Behind the turbocharger, the rear end of our engine's exhaust manifold lies open to passers-by, and a rubber intake hose runs close to it. The exhaust leaves the turbine at about 500 °C, and is hotter still in the manifold. Design a shield for that stretch.

Datum is the manifold's axis and its rear end. The manifold is a level iron pipe, 64 mm across. Two bosses on it, 20 mm across with M8 threads 14 mm deep, face outward at the level of the axis. Their faces are 47 mm out, at 30 and 206 mm ahead of the rear end.

Keep clear of these:
- the port flanges, whose faces lie 38 mm inward of the axis
- the compressor's scroll, which ends 241 mm ahead of the rear end
- the hose, whose surface is 74 mm out.

The engine shakes, and the shield shakes with it. Quantity: 300 a year.

Paint would burn off this close to an exhaust of more than 500 °C and bare mild steel would rust, so the shield is stainless 304, left uncoated. It is 1.52 mm sheet, cut by laser and folded.

The form is a trough, 255 mm long and 127 mm high, open toward the engine. Its face rests on the two bosses, which holds it 47 - 32 = 15 mm off the pipe. The upper and lower walls stand 30 mm away. Air can rise through that space and carry heat off before it reaches the sheet.

Twenty-four upright slots of 6 x 32 mm let more air through the face. None comes within 15 mm of a bolt's centre, so the bolts clamp on whole metal. The slots are no wider because a fingertip can reach up to 20 mm through an 8 mm slot (ISO 13857), and the hot pipe lies only 15 + 1.5 = 16.5 mm behind the outer face. Through 6 mm a fingertip reaches no more than 10 mm, and stays 6.5 mm short of the pipe.

The walls reach back past the pipe and end 5 mm short of the plane of the port flanges' faces. Four long folds keep the thin sheet from drumming. In front the trough stops 13 mm behind the compressor's scroll, and its face stays 25 mm from the hose.

CAD program (CadQuery, mm):

```python
"""Manifold guard. Also keeps the manifold's heat off the intake hose.

X runs to the engine's rear, Y outward and Z up. The manifold's axis lies at Y 155, Z 375, and its rear end at X 748.
"""

import math
import cadquery as cq

BEND_R = {0.25: 0.3, 1.52: 2, 1.9: 2, 2.66: 3, 3.04: 4, 4.76: 6, 6.35: 8, 9.53: 12}  # inside bend radius for each gauge
CLEAR = {4: 4.5, 5: 5.5, 6: 6.6, 8: 9, 10: 11, 12: 13.5, 14: 15, 16: 17.5}
SIDES = (-1, 1)  # below, above the manifold's axis
PORT_Z = 375
MANIFOLD_GUARD_Y, MANIFOLD_GUARD_X, MANIFOLD_GUARD_BOLTS = 202, (520, 775), [(x, PORT_Z) for x in (542, 718)]
HEAT_SLOT = (6, 32)  # ISO 13857: a fingertip reaches up to 10 through a slot of up to 6
GUARD_T = 1.52

ends = MANIFOLD_GUARD_X
face = MANIFOLD_GUARD_Y
level = PORT_Z
reach = 80
half = 62
chamfer = 16
bolts = MANIFOLD_GUARD_BOLTS


def block(grow):
    """The space under the guard, with its walls moved out by grow and its bends rounded."""
    shift = grow * math.tan(math.radians(45 / 2))
    side = [
        (face - reach, half + grow),
        (face - chamfer + shift, half + grow),
        (face + grow, half - chamfer + shift),
    ]
    points = [(y, level + z) for y, z in side] + [(y, level - z) for y, z in reversed(side)]
    return (
        cq.Workplane("YZ", origin=(ends[0], 0, 0))
        .polyline(points)
        .close()
        .extrude(ends[1] - ends[0])
        .edges("|X and (not <Y)")
        .fillet(BEND_R[GUARD_T] + grow)
    )


rows = [level + s * (HEAT_SLOT[1] / 2 + 2) for s in SIDES]
slots = [(x, z) for x in range(ends[0] + 15, ends[1] - 10, 15) for z in rows if all(abs(x - bolt) > 16 for bolt, _ in bolts)]

heat_slots = (
    cq.Workplane("XZ", origin=(0, face, 0))
    .pushPoints(slots)
    .rect(*HEAT_SLOT)
    .extrude(-GUARD_T)
    .edges("|Y")
    .fillet(2)
)
bolt_holes = (
    cq.Workplane("XZ", origin=(0, face, 0))
    .pushPoints(bolts)
    .circle(CLEAR[8] / 2)
    .extrude(-GUARD_T)
)

guard = block(GUARD_T).cut(block(0)).cut(heat_slots).cut(bolt_holes)

result = guard
```
